Three copper bars run side by side to each outgoing breaker of a 400 V switchboard. In a short circuit they throw each other apart, and this part must hold them together. Datum: the middle bar's centre; x across, z up; the bars run along y.

- Bars 20 wide (x) and 5 thick (z), centred at (-35, -100), (0, 0) and (35, 100).
- Worst force on one bar: about 1.7 kN sideways, for some hundredths of a second.
- The bars are already bolted in place, and can be reached from their left side (-x).
- The next set of bars stands 140 to each side.
- 400 V between bars, which may reach 100 C.
- 3,000 a year.

The part must insulate, stay strong at 100 C and slide on from the side. Glass-polyester laminate GPO-3 does the first two, and a plate with open notches does the third. I rout the outline and the notches in one pass from 20 mm sheet; the shape is flat, so no mould is needed.

The three bars lie on a slant, so the plate is a slanted strip, 50 wide with round ends. It is set 10 to the left of the bars' centres, which leaves over 20 mm of laminate behind every notch. Overall it is 120 wide and fits the 140 pitch.

Each notch is 5.2 high for the 5 mm bar and open to the right. A bar pushed left meets the notch's end. Pushed right, it is held only by epoxy on its two faces: 1,700 N over 2 x 20 x 20 mm is about 2 MPa. A common epoxy softens well below 100 C and can't be trusted with that, so the comb must be bonded with a heat-resistant one that keeps a shear strength of at least 5 MPa at 100 C. The bars' forces then cancel inside the comb, and it needs no anchor.

CAD program (build123d, mm):

```python
"""Tap comb. It ties a breaker's three tap bars together, so that their short-circuit forces cancel.
Heights are from the switchboard's foot: the middle bar's centre is at x = 0, z = 1020.5. The comb fills y = 0 to 20."""

from math import atan2, degrees, hypot
from build123d import *

def row(count, pitch, middle=0):
    return [middle + (k - (count - 1) / 2) * pitch for k in range(count)]


def shifted(points, du, dv):
    return [(u + du, v + dv) for u, v in points]


CUT = Mode.SUBTRACT
BUS_ZS = row(4, 100, 1000)
MCCB_POLE = 35
TAP_W = 20
TAP_T = 5
TAP_DROP = 32
TAP_COMB_T = 20


def rectangles(places, width, height, radius=0):
    with BuildSketch() as sketch:
        with Locations(*places):
            RectangleRounded(width, height, radius) if radius else Rectangle(width, height)
    return sketch.sketch


def slot(start, end, width):
    with BuildSketch() as sketch:
        with Locations(((start[0] + end[0]) / 2, (start[1] + end[1]) / 2)):
            SlotCenterToCenter(hypot(end[0] - start[0], end[1] - start[1]), width, rotation=degrees(atan2(end[1] - start[1], end[0] - start[0])))
    return sketch.sketch


def prism(sketch, axis, start, end, mode=Mode.ADD):
    """Extrudes a sketch along X (drawn in y, z), Y (drawn in x, z) or Z (drawn in x, y)."""
    low, high = sorted((start, end))
    plane = {"X": Plane.YZ.offset(low), "Y": Plane.XZ.offset(-high), "Z": Plane.XY.offset(low)}[axis]
    extrude(plane.location * sketch, high - low, dir=plane.z_dir, mode=mode)


notches = [((k - 2) * MCCB_POLE, BUS_ZS[k] - TAP_DROP + TAP_T / 2) for k in (1, 2, 3)]
with BuildPart() as part:
    prism(slot(*shifted(notches[::2], -TAP_W / 2, 0), 2.5 * TAP_W), "Y", 0, TAP_COMB_T)
    prism(rectangles(shifted(notches, TAP_W / 2, 0), 2 * TAP_W + TAP_T, TAP_T + 0.2, TAP_T / 2), "Y", 0, TAP_COMB_T, CUT)

result = part.part
```
